Two of these clamp a wheel's hub on a hardened 11 f7 shaft for balancing, one from each side. Each must centre bearing bores from 12 to 35 mm to within a few hundredths of a millimetre, carry 200 N, slide along the shaft by hand and lock anywhere on it with a hexagon key. Measured from the middle of the stand, hubs reach 72.5 mm out and fixed screw heads begin at 124 mm, so the part must end before them. It is handled at every wheel change, with oily hands, and has to resist rust. The stand's yearly volume calls for 6,000.

Because any error between taper and bore reads as a heavy spot, both are cut in one chucking. Free-cutting 11SMnPb30 suits that, and chrome protects it from wear and rust.

The taper falls from 39 to 13.5 mm over 24 mm, which covers the bores from 15 to 35 mm. A 12 mm bore would not pass a 13.5 mm nose, so the last millimetre is chamfered down to 11.6 mm and seats it there. That leaves only 0.3 mm of wall at the very tip.

Behind the taper is a 15 mm collar with one tapped M6 hole through its 14 mm wall. A 12 mm set screw sits fully sunk. The wheel's weight pushes the cone back with 200 × 12.75 / 24 = 106 N on the taper and 200 × 0.95 / 1 = 190 N on the nose's chamfer; at 3 N m I expect the screw to hold about 600 N by friction. The cone is 40 mm long, inside the 51 mm between the widest hub and the screw heads.

CAD program (OpenSCAD, mm):

```openscad
// Axle cone. Z runs along the shaft, from the collar's back (z = 0, towards the screw heads) to the nose (towards the middle of the stand).

$fn = 96;

CONE_BORE = 11;
// the taper centres wheel bearing bores of 15 to 35
CONE_D = 39;
CONE_L = 40;
CONE_COLLAR = 15;
CONE_NOSE = 13.5;
// the nose's chamfer centres the 12 bore of a 6201 or 6301
LEAD_D = 11.6;
LEAD_L = 1;
EDGE = 0.5;  // chamfer on turned pieces
SET_D = 6;
eps = 0.01;

module cone() {
    rotate_extrude()
        polygon([
            [CONE_BORE / 2 + EDGE, 0],
            [CONE_D / 2 - EDGE, 0],
            [CONE_D / 2, EDGE],
            [CONE_D / 2, CONE_COLLAR],
            [CONE_NOSE / 2, CONE_L - LEAD_L],
            [LEAD_D / 2, CONE_L],
            [CONE_BORE / 2, CONE_L],
            [CONE_BORE / 2, EDGE]
        ]);
}

module set_hole() {
    translate([0, 0, CONE_COLLAR / 2])
        rotate([0, 90, 0])
            cylinder(d = SET_D, h = CONE_D / 2 + eps);  // tapped M6
}

difference() {
    cone();
    set_hole();
}
```
